An operator locks the battery door of a drone with a quarter turn of this piece, by hand or with a coin, and must see from outside whether it is locked. Take the door's outer face as datum. The shank passes an 8.2 mm hole in the door and its 1.5 mm back plate, then a spring washer, and carries a 2.5 mm thick steel cam lying from 4.1 to 6.6 mm behind the datum. The cam's hole is 8.2 mm across with two flats 6.2 mm apart; the cam must turn with the shank without play along it, and come off for service. The washer pushes with 25 N, and a detent adds 6 N at 10.7 mm from the axis. Yearly need: 200.

Torque is small, about 0.06 N m from the detent, so the fingers and the cam's fit decide the shape. Head and shank are round and coaxial: I turn them from 6061 bar and mill only the flats and the slot.

The head is 16 mm across and 7 mm high, with a 1 mm chamfer. A slot 2.5 mm wide and 1.5 mm deep takes a coin. It runs out through one side of the rim only, in line with the cam, so it also works as the pointer.

The 8 mm shank has flats 6 mm apart that begin 4.1 mm behind the door's face, which makes a shoulder for the cam. The shank ends at 6.4 mm, 0.2 mm short of the cam's far face. An M4 screw in its end therefore clamps the cam, not the shank.

CAD program (CadQuery, mm):

```python
"""Knob. Its shank points to -z; two flats carry the cam, and end short of its face so that the screw clamps it. Its slot points along the cam."""

import cadquery as cq

PITCH = {3: 0.5, 4: 0.7}
PANEL = 2
KNOB_D = 16
KNOB_HEIGHT = 7
KNOB_SHANK = 8
KNOB_FLATS = 6
POINTER_WIDTH, POINTER_DEPTH, POINTER_TAIL = 2.5, 1.5, 3
CAM_THICK = 2.5
LATCH_FLOOR = 1.5
WAVE_GAP = 0.6
LATCH_DEPTH = LATCH_FLOOR + WAVE_GAP + CAM_THICK
THREAD_DEPTH = 7


def tap(d, depth, z):
    """A blind thread up from height z; its core hole runs on by three pitches."""
    start = cq.Workplane("XY", origin=(0, 0, z))
    core = start.circle((d - PITCH[d]) / 2).extrude(depth + 3 * PITCH[d])
    return cq.Workplane("XY", origin=(0, 0, z)).circle(d / 2).extrude(depth).union(core)


neck, end = PANEL + LATCH_DEPTH - CAM_THICK, PANEL + LATCH_DEPTH - 0.2

shank = cq.Workplane("XY").circle(KNOB_SHANK / 2).extrude(-end)
flats = (
    cq.Workplane("XY", origin=(0, 0, -neck))
    .pushPoints([(s * (KNOB_FLATS + 4) / 2, 0) for s in (-1, 1)])
    .rect(4, KNOB_SHANK)
    .extrude(-CAM_THICK)
)
pointer = (
    cq.Workplane("XY", origin=(0, 0, KNOB_HEIGHT))
    .center(0, KNOB_D / 2 - POINTER_TAIL)
    .slot2D(KNOB_D + POINTER_WIDTH, POINTER_WIDTH, 90)
    .extrude(-POINTER_DEPTH)
)

result = (
    cq.Workplane("XY")
    .circle(KNOB_D / 2)
    .extrude(KNOB_HEIGHT)
    .faces(">Z")
    .edges()
    .chamfer(1)
    .union(shank)
    .cut(flats)
    .cut(tap(4, THREAD_DEPTH, -end))
    .cut(pointer)
)
```
